A small rescue robot has a shelf of 2 mm aluminium sheet whose two ends lie between corner posts 135 mm apart, and each end needs a stiffener on top, so two are needed a year. Measured from the middle of the shelf's end edge, M3 bolts pass through 9.5 mm in from the edge, at the middle and 58 mm to either side; the outer two also pass the frame rails below, and at the rear a panel stands 15 mm in from the edge. At the front the middle bolt holds the arm's shoulder servo, which hangs under the shelf and can pull down on it with 180 N when it stalls.

The front rail decides the section: 180 N in the middle of a 116 mm span gives 180 × 116 / 4 = 5,200 N mm. A 15 mm strip of the 2 mm shelf alone would see about 520 MPa. An upright leg cures that, so I take stock aluminium angle, 15 × 15 × 2 mm, which brings the stress to about 49 MPa at the middle hole.

The flat leg fills the 15 mm up to the rear panel and carries the three 3.4 mm holes on the bolts' line. The rail is sawn to 134 mm, which leaves 0.5 mm at each post. Both ends of the shelf get the same rail: for two pieces, one saw setting and one drilling pattern are all the work.

The part in CadQuery (millimetres):

```python
"""Cross rail."""

import cadquery as cq

M3_CLEAR = 3.4
POST = 15
POST_Y = 75
RAIL, RAIL_T, RAIL_GAUGE = 15, 2, 9.5  # angle, and its line of holes from the heel
INNER_Y = POST_Y - POST / 2
FRAME_PLAY = 0.5  # beside plates and rails that lie between posts
SHELF_BOLT_Y = INNER_Y - RAIL_GAUGE


def angle_section():
    return cq.Workplane("YZ").polyline(
        [(0, 0), (RAIL, 0), (RAIL, RAIL_T), (RAIL_T, RAIL_T), (RAIL_T, RAIL), (0, RAIL)]
    ).close()


rail = (
    angle_section()
    .extrude(INNER_Y - FRAME_PLAY, both=True)
    .copyWorkplane(cq.Workplane("XY", origin=(0, 0, RAIL_T)))
    .pushPoints([(k * SHELF_BOLT_Y, RAIL_GAUGE) for k in (-1, 0, 1)])
    .hole(M3_CLEAR)
)

result = rail
```
